In a gate operator's brake, a flat rod of 14 x 3 mm slides up and down through the middle of a coil spring, and one part must guide the rod, support the spring's upper end and catch the rod when it drops. The rod's axis is 56 mm from a vertical steel plate, with its 14 mm width pointing away from the plate. The spring is 20 mm outside and 17.2 mm inside; it pushes up with 23 N at rest and 27 N with the brake released, and its upper end belongs 20 mm below two M5 screws in the plate, which are 18 mm apart. The rod's stop is a 4 mm shoulder on the edge away from the plate. Make 1,500 a year for an unheated outdoor cabinet.

One angle does all three jobs: the shelf guides, carries the spring below and catches the shoulder above. It is cut by laser from 3 mm galvanised DX51D, bent once and screwed on through two 5.5 mm holes in its 26 mm upright.

The slot is 14.6 x 3.6 mm, 0.3 mm larger than the rod on every side. Corner to corner it measures 15 mm, less than the spring's 17.2 mm bore, so the spring's end bears all round.

The shelf reaches 72 mm from the plate, 16 mm past the rod's axis. The shoulder ends at 11 mm, so 3.7 of its 4 mm land on metal beyond the slot.

At 34 mm width the bend sees 27 N x 53 mm / 51 mm³ = 28 MPa, and the shelf's end gives by about 0.2 mm, so no rib is needed.

The part in CadQuery (millimetres):

```python
"""Rod guide."""

import cadquery as cq

PLATE = 3
PLATE_Y = -2
LEVER_Y = 54
LEVER_TAIL_Z = 421
LEVER_TAIL = 10
ROD_X = -125
ROD_W = 14
LOCK_SPRING = dict(wire=1.4, outer=20, active_coils=9, free_length=80, fitted_length=40)
SPRING_WASHER = 3
SPRING_SEAT = LEVER_TAIL_Z + LEVER_TAIL / 2 + SPRING_WASHER
GUIDE_Z = SPRING_SEAT + LOCK_SPRING["fitted_length"] + PLATE
GUIDE_SCREWS = [(ROD_X + x, GUIDE_Z + 17) for x in (-9, 9)]

guide = (
    cq.Workplane("YZ")
    .moveTo(0, 26)
    .lineTo(0, PLATE)
    .tangentArcPoint((2 * PLATE, -PLATE), relative=False)
    .lineTo(LEVER_Y - PLATE_Y + 16, -PLATE)
    .lineTo(LEVER_Y - PLATE_Y + 16, 0)
    .lineTo(2 * PLATE, 0)
    .tangentArcPoint((PLATE, PLATE), relative=False)
    .lineTo(PLATE, 26)
    .close()
    .extrude(17, both=True)
)
guide = guide.cut(
    cq.Workplane("XY", origin=(0, LEVER_Y - PLATE_Y, 0)).box(PLATE + 0.6, ROD_W + 0.6, 2 * PLATE)
)
guide = guide.cut(
    cq.Workplane("XZ")
    .pushPoints([(x - ROD_X, z - GUIDE_Z) for x, z in GUIDE_SCREWS])
    .circle(2.75)
    .extrude(-PLATE)
)

result = guide
```
